Design the hollow shaft that drives the 100:1 strain-wave reducer in a robot arm's base, at up to 3,350 rpm and 4 N m, 300 a year. Taking the reducer's input face as z 0 with z up, it runs in two 40 x 52 x 7 mm ball bearings at z −7 to 0 and 28 to 35, carries the 42 mm D-bore wave generator from z 1 to 9.5 and a 40 mm D-bore pulley from z −41.5 to −26, and passes a 40 mm lip seal at z −11 to −7. A 30 mm cable sleeve, which turns only with the arm, runs right through it without touching, and the reducer's grease must stay above the seal.

The sleeve and the bearings settle the wall. A 32 mm bore leaves 1 mm all round the sleeve, and 40 mm journals leave 4 mm of steel. Torsion is then 4,000 / 7,400 = 0.5 MPa, so strength decides nothing here.

I turn it from C45, which can be hardened where the seal lip runs. The bearing seats are ground to 40.01 mm for a light press. A collar 45 mm across and 1 mm thick separates the lower bearing from the wave generator and locates both. Above it the shaft is 42 mm, and its step down to 40 at z 28 is the upper bearing's shoulder. The shaft ends 0.3 mm short of that bearing's face.

Two milled flats, 0.5 mm deep, drive the pulley and the wave generator. The lower one stops at z −26, well clear of the seal.

The part in build123d (millimetres):

```python
"""J1 input shaft."""

import math
from collections import namedtuple
from build123d import *

FRONT = Vector(1, 0, 0)
LEAD_IN = 0.5
TIGHT = 0.01
Thread = namedtuple("Thread", "pitch clear head sink")
METRIC = {2: Thread(0.4, 2.4, 3.8, 4.4), 2.5: Thread(0.45, 2.9, 4.5, 5.2), 3: Thread(0.5, 3.4, 5.5, 6.2), 4: Thread(0.7, 4.5, 7, 8),
          5: Thread(0.8, 5.5, 8.5, 9.5), 6: Thread(1, 6.6, 10, 11), 8: Thread(1.25, 9, 13, 15), 10: Thread(1.5, 11, 16, 22)}


def arcs(outline):
    """Centre, radius, start, middle and end of each arc."""
    heads = [math.atan2(b[1] - a[1], b[0] - a[0]) - math.asin((b[2] - a[2]) / math.dist(a[:2], b[:2])) for a, b in zip(outline, outline[1:] + outline[:1])]
    found = []
    for (u, v, r), come, go in zip(outline, heads[-1:] + heads, heads):
        turn = (go - come) % math.tau if r > 0 else -((come - go) % math.tau)
        found.append(((u, v), r, *[(u + r * math.sin(t), v - r * math.cos(t)) for t in (come, come + turn / 2, come + turn)]))
    return found


def slot_arcs(radius, start, end, wide):
    """The same for a slot that follows a circle about the origin, from one angle to another."""
    r, angles = wide / 2, (start, (start + end) / 2, end)
    head, tail = [(polar(radius, a), r, *[polar(r, a + turn + k, polar(radius, a)) for k in (0, 90, 180)]) for a, turn in ((end, 0), (start, 180))]
    return [((0, 0), radius + r, *[polar(radius + r, a) for a in angles]), head, ((0, 0), r - radius, *[polar(radius - r, a) for a in angles[::-1]]), tail]


def sketch(plane, outline):
    bends = [[plane.from_local_coords(p) for p in arc[2:]] for arc in arcs(outline)]
    edges = [e for a, b in zip(bends, bends[1:] + bends[:1]) for e in (Edge.make_three_point_arc(*a), Edge.make_line(a[2], b[0]))]
    return Face(Wire(edges))


def oblong(u0, v0, u1, v1, r):
    return [(u0 + r, v0 + r, r), (u1 - r, v0 + r, r), (u1 - r, v1 - r, r), (u0 + r, v1 - r, r)]


def polar(r, angle, centre=(0, 0)):
    return centre[0] + r * math.cos(math.radians(angle)), centre[1] + r * math.sin(math.radians(angle))


def across(x):
    """The plane at x, with u along y and v along z."""
    return Plane.YZ.offset(x)


def section(points):
    """Half of a round piece's section, as (r, z)."""
    return Face(Wire.make_polygon([(r, 0, z) for r, z in points]))


Turned = namedtuple("Turned", "start outside inside edge", defaults=((), LEAD_IN))  # outside, inside: steps (diameter, up to z)


def profile(piece):
    """A turned piece's section, anticlockwise, with its outer corners chamfered."""
    def stairs(steps):
        starts = [piece.start] + [z for _, z in steps]
        return [p for (d, z), z0 in zip(steps, starts) for p in ((d / 2, z0), (d / 2, z))]

    corners = stairs(piece.outside) + stairs(piece.inside or [(0, piece.outside[-1][1])])[::-1]
    points = []
    for a, b, c in zip(corners[-1:] + corners, corners, corners[1:] + corners[:1]):
        if b[0] and (b[0] - a[0]) * (c[1] - b[1]) > (b[1] - a[1]) * (c[0] - b[0]):
            size = min(piece.edge, 0.3 * math.dist(a, b), 0.3 * math.dist(b, c))
            points += [tuple(q + (p - q) * size / math.dist(n, b) for p, q in zip(n, b)) for n in (a, c)]
        else:
            points.append(b)
    return points


Cut = namedtuple("Cut", "kind note at way d depth outline plane cored fine", defaults=(0, 0, None, None, 0, 0))


def spots(plane, points):
    return [plane.from_local_coords(p) for p in points]


def pocket(note, plane, way, outline, depth, cored=0):
    """cored: the width of metal inside the outline, where the middle is open already."""
    return [Cut("pocket", note, plane.origin, way, 0, depth, outline, plane, cored)]


def core_hole(cut):
    """Diameter and depth of the drilling under a thread or a reamed hole."""
    if cut.kind == "tap":
        pitch = cut.fine or METRIC[cut.d].pitch
        return round(cut.d - pitch, 2) if cut.d <= 3 else round(cut.d - pitch + 0.01, 1), cut.depth + 2 * pitch
    return round(cut.d - 0.2, 1), cut.depth + 1


def cutter(cut):
    """What a feature takes away."""
    mouth, r, deep = Plane(cut.at, z_dir=cut.way), cut.d / 2, -cut.depth
    point = math.tan(math.radians(20))
    if cut.kind == "face":
        return Solid.make_box(800, 800, 60, mouth.shift_origin(mouth.from_local_coords((-400, -400))))
    if cut.kind == "pocket":
        return Solid.extrude(sketch(cut.plane, cut.outline), cut.way * deep)
    if cut.kind == "groove":
        edges = [Edge.make_three_point_arc(*spots(cut.plane, arc[2:])) for arc in slot_arcs(*cut.outline, cut.d)]
        return Solid.extrude(Face(Wire(edges)), cut.way * deep)
    if cut.kind == "drill":
        points = [(r, 0), (r, deep), (0, deep - r * point)]
    elif cut.kind in ("tap", "ream"):
        core, under = core_hole(cut)
        points = [(r, 0), (r, deep), (core / 2, deep), (core / 2, -under), (0, -under - core / 2 * point)]
    elif cut.kind == "bore":
        points = [(r + LEAD_IN, 0), (r, -LEAD_IN), (r, deep), (0, deep)]
    else:
        points = [(r, 0), (r, deep), (0, deep)]
    return Solid.revolve(section([(0, 0), *points]), 360, Axis.Z).moved(mouth.location)


def features(cuts):
    """The cutters, gathered by what they are for."""
    return [[cutter(cut) for cut in cuts if cut.note == note] for note in dict.fromkeys(cut.note for cut in cuts)]


SHAFT_OUT = 24
FLAT = 0.5  # depth of a shaft's flat


def flat(note, d, z0, z1):
    """A flat on the +x side of a shaft along z."""
    return pocket(note, across(d / 2 + 1), FRONT, oblong(-d / 2 - 4, z0, d / 2 + 4, z1, 3.2), 1 + FLAT)


COLLAR = 1
SPIGOT = 2
HAT_LONG = 26
HAT_SEAT = 42
Pulley = namedtuple("Pulley", "teeth bore wide screw flanged hub", defaults=(False, 0))  # only the motors' pulleys have flanges, so a belt slides off sideways
P60 = Pulley(60, 40, 11.5, 4, hub=4)
DECK_HIGH = 180
HAT_Z = DECK_HIGH - 9
J1_MOTOR_Z = 117
J1_SHAFT = Turned(J1_MOTOR_Z + SHAFT_OUT - P60.wide - 1 - HAT_Z, [(40 + TIGHT, 0), (45, COLLAR), (HAT_SEAT, HAT_LONG + SPIGOT), (40 + TIGHT, HAT_LONG + SPIGOT + 6.7)], [(32, HAT_LONG + SPIGOT + 6.7)])
J1_SHAFT_CUTS = flat("flat for the pulley", 40, J1_SHAFT.start - 4, J1_SHAFT.start + P60.wide + P60.hub + 1) + flat("flat for the wave generator", HAT_SEAT, COLLAR, HAT_LONG + SPIGOT + 0.5)
shape = J1_SHAFT
cuts = J1_SHAFT_CUTS

with BuildPart() as piece:
    revolve(section(profile(shape)), Axis.Z)
    for feature in features(cuts):
        add(feature, mode=Mode.SUBTRACT)

result = piece.part
```
